- Stiffens the rear fuselage of a UAV under a removable cover, and steadies an equipment tray.
- Station 1720 mm from the nose. Heights are from the ground, widths from the middle plane.
- Shell: inner face about 135 out at height 450, and at 369 on the bottom. Its halves join at 450, under a glass tape 25 wide and 0.4 thick.
- Tray: underside at 394, reaching 86 out each side, bonded to this part.
- Leads and a fuel hose pass lengthwise beside the tray's side walls, up to 100 out.
- Cover: a rib inside it comes down at height 528, between 97 and 109 out, and needs something to rest on. The cover's seal lies on the shell above that.
- Tray load: two batteries, 3.6 kg together. The rated landing is the hardest case, with 3100 N on the main wheels of a 60 kg aircraft while the wing still lifts: about 6 g, or 210 N, shared with the tray's other supports.
- Petrol and water can collect here. The shell has a 6 mm drain hole at the low end of the bay in front of this part, at station 1565, and of the bay behind it, at 1735.
- Yearly need: 60.

The middle must stay open for tray, hose and leads, so the former becomes a U. I cut it on the laser from 4 mm birch plywood, which glues well to the lined shell, and seal it against petrol.

Its outside follows the shell with a bond line, and is cut back round height 450 to clear the tape over the joint. The opening is 206 mm wide, which leaves 3 mm outside the hose lane. It starts at height 394, so the tray lies directly on the foot. That foot is about 25 mm deep in the middle and passes its share of the 210 N into the belly. It needs no drain notch, as the shell drains on both sides of it. Corners of 16 mm radius keep the bends of the U from splitting.

Both legs are about 30 mm wide at mid height. They end at 528, where their inner 6 mm lie under the cover's rib. A hand pressing on the cover then loads the former, and the legs stay clear of the seal.

The model, in build123d:

```python
"""Rear former, drawn lying flat: x runs across from the middle plane, y is the height from the ground, and z runs forward from station 1720."""

import functools
import math
from bisect import bisect
from build123d import *

BOND = 0.1  # bond line round ribs and frames
TAPE = 25
TAPE_T = 0.4
POD_ROWS = [(0, 0, 450, 450), (12, 22, 473, 426), (50, 49, 505, 398), (120, 86, 550, 374), (220, 123, 600, 356),
            (350, 153, 638, 346), (520, 174, 664, 342), (720, 184, 673, 341), (950, 187, 663, 343), (1200, 184, 641, 347),
            (1450, 171, 615, 354), (1650, 147, 597, 363), (1820, 120, 580, 373), (1900, 104, 570, 379), (1935, 92, 561, 386)]
POD_Z = 450
POD_WALL = 1.5
POD_FULL, POD_LEAN = {1: 3.85, -1: 3.55}, math.tan(math.radians(3))  # how square the section is above and below the parting; the raised tools' draft
REBATE = [(-10, 0.2), (-1.5, 0.2), (1, 2.1), (15, 2.1)]
REBATE_T = 0.6
BAY_FORMER = (482, 4)
MID_FORMER = (762, 4)
REAR_FORMER = (1720, 4)
HORN_TOPS = {BAY_FORMER: 548, MID_FORMER: 574, REAR_FORMER: 528}  # the hatches' bows stand on these
REAR_TRAY_Z = 398
TRAY_T = 4
CUT = Mode.SUBTRACT


def smooth(xs, ys, x):
    """A curve through the given values that never overshoots them."""
    steps = [b - a for a, b in zip(xs, xs[1:])]
    rates = [(b - a) / h for a, b, h in zip(ys, ys[1:], steps)]
    slopes = [rates[0], *(3 * (g + h) / ((g + 2 * h) / p + (2 * g + h) / q) if p * q > 0 else 0 for p, q, g, h in zip(rates, rates[1:], steps, steps[1:])), rates[-1]]
    k = min(max(bisect(xs, x) - 1, 0), len(steps) - 1)
    t, h = (x - xs[k]) / steps[k], steps[k]
    return (1 + 2 * t) * (1 - t) ** 2 * ys[k] + t * (1 - t) ** 2 * h * slopes[k] + t * t * (3 - 2 * t) * ys[k + 1] + t * t * (t - 1) * h * slopes[k + 1]


def row_at(rows, at, nose=False):
    """The sizes between two rows; with nose, the first row is a round point."""
    warp = (lambda v: math.sqrt(max(v - rows[0][0], 0))) if nose else float
    return [smooth([warp(r[0]) for r in rows], [r[i] for r in rows], warp(at)) for i in range(1, len(rows[0]))]


def spread(a, b, count):
    return [a + (b - a) * k / (count - 1) for k in range(count)]


def contour(*runs):
    """A closed wire: each run of three points or more is a spline, and straight lines join the runs."""
    runs, edges = [[Vector(p) for p in run] for run in runs], []
    for run, following in zip(runs, runs[1:] + runs[:1]):
        if len(run) > 1:
            edges.append(Edge.make_spline(run, parameters=list(range(len(run)))) if len(run) > 2 else Edge.make_line(*run))
        if (run[-1] - following[0]).length > 1e-6:
            edges.append(Edge.make_line(run[-1], following[0]))
    return Wire(edges)


def drill(holes):
    for d, depth in (("d", "depth"), ("ream", "depth"), ("tap", "tap_depth")):
        tools = [Solid.make_cylinder(h[d] / 2, h[depth], Plane(h["at"], z_dir=h["along"])) for h in holes if d in h]
        if tools:
            add(tools, mode=CUT)


def window(u0, u1, v0, v1, radius=0, mode=CUT):
    with Locations(((u0 + u1) / 2, (v0 + v1) / 2)):
        RectangleRounded(abs(u1 - u0), abs(v1 - v0), radius, mode=mode) if radius else Rectangle(abs(u1 - u0), abs(v1 - v0), mode=mode)


def plate(sketch, thickness, holes=()):
    with BuildPart() as piece:
        extrude(sketch.sketch, amount=thickness / 2, both=True)
        if holes:
            drill(holes)
    return piece.part


def relief(inner, *sides):
    """Within a window, cuts a frame back to a smaller outline."""
    with BuildSketch(mode=Mode.PRIVATE) as strip:
        window(*sides, mode=Mode.ADD)
        add(inner, mode=CUT)
    add(strip.sketch, mode=CUT)


def fullness(angle, n):
    c, s = math.cos(angle), math.sin(angle)
    r = (abs(c) ** n + abs(s) ** n) ** (-1 / n)
    return r * c, r * s


def inside(surface, y, angle, inset, start):
    """The point at station y that lies inset under a surface."""
    def under(v):
        normal = (surface(v, angle + 1e-3) - surface(v, angle - 1e-3)).cross(surface(v + 1e-3, angle) - surface(v, angle)).normalized()
        middle = (surface(v, 0) + surface(v, math.pi)) / 2
        return surface(v, angle) + normal * (inset if normal.dot(middle - surface(v, angle)) > 0 else -inset)
    v = y
    for _ in range(3 if inset else 0):
        v = max(v + y - under(v).Y, start + 0.02)
    p = under(v) if inset else surface(y, angle)
    return Vector(p.X, y, p.Z)


@functools.cache
def pod_row(y):
    return row_at(POD_ROWS, y, nose=True)


def pod_point(y, angle, side, inset=0.0, past=0.0):
    """A point of the pod's upper (1) or lower (-1) half; the angle runs from the port rim over the crown."""
    def surface(v, a):
        half, top, bottom = pod_row(v)
        c, s = fullness(a, POD_FULL[side] - (POD_FULL[side] - 2) * math.exp(-v / 200))
        rise = ((top - POD_Z if side > 0 else POD_Z - bottom) + past) * s
        return Vector((half - POD_LEAN * rise) * c, v, POD_Z + side * (rise - past))
    p = inside(surface, y, angle, inset, 0)
    return p if 0 < angle < math.pi else Vector(p.X, y, POD_Z - side * past)


def pod_outline(station, lining=0.0):
    """What fits inside the shells, and inside a lining, over a frame's whole thickness, as (x, z)."""
    y, thickness = station
    def tighter(angle, side):
        p = min((pod_point(y + k * thickness / 2, angle, side, POD_WALL + BOND + lining) for k in (1, -1)), key=lambda p: math.hypot(p.X, p.Z - POD_Z))
        return p.X, p.Z
    upper, lower = ([tighter(a, side) for a in spread(0, math.pi, 25)] for side in (1, -1))
    return Face(contour(upper, [upper[-1], *lower[-2:0:-1], upper[0]]))


def pod_frame(station, rebate=0):
    """A frame's blank, cut back for the seam's tapes and, to the given half width, for a lid's rebate."""
    add(pod_outline(station))
    relief(pod_outline(station, TAPE_T + BOND), -200, 200, POD_Z - TAPE / 2 - 0.5, POD_Z + TAPE / 2 + 0.5)
    if rebate:
        relief(pod_outline(station, REBATE[0][1] + REBATE_T + BOND), -rebate, rebate, 520, 700)


with BuildSketch() as outline:
    pod_frame(REAR_FORMER)
    window(-200, 200, HORN_TOPS[REAR_FORMER], 700)
    window(-103, 103, REAR_TRAY_Z - TRAY_T, 700, 16)

result = plate(outline, REAR_FORMER[1])
```
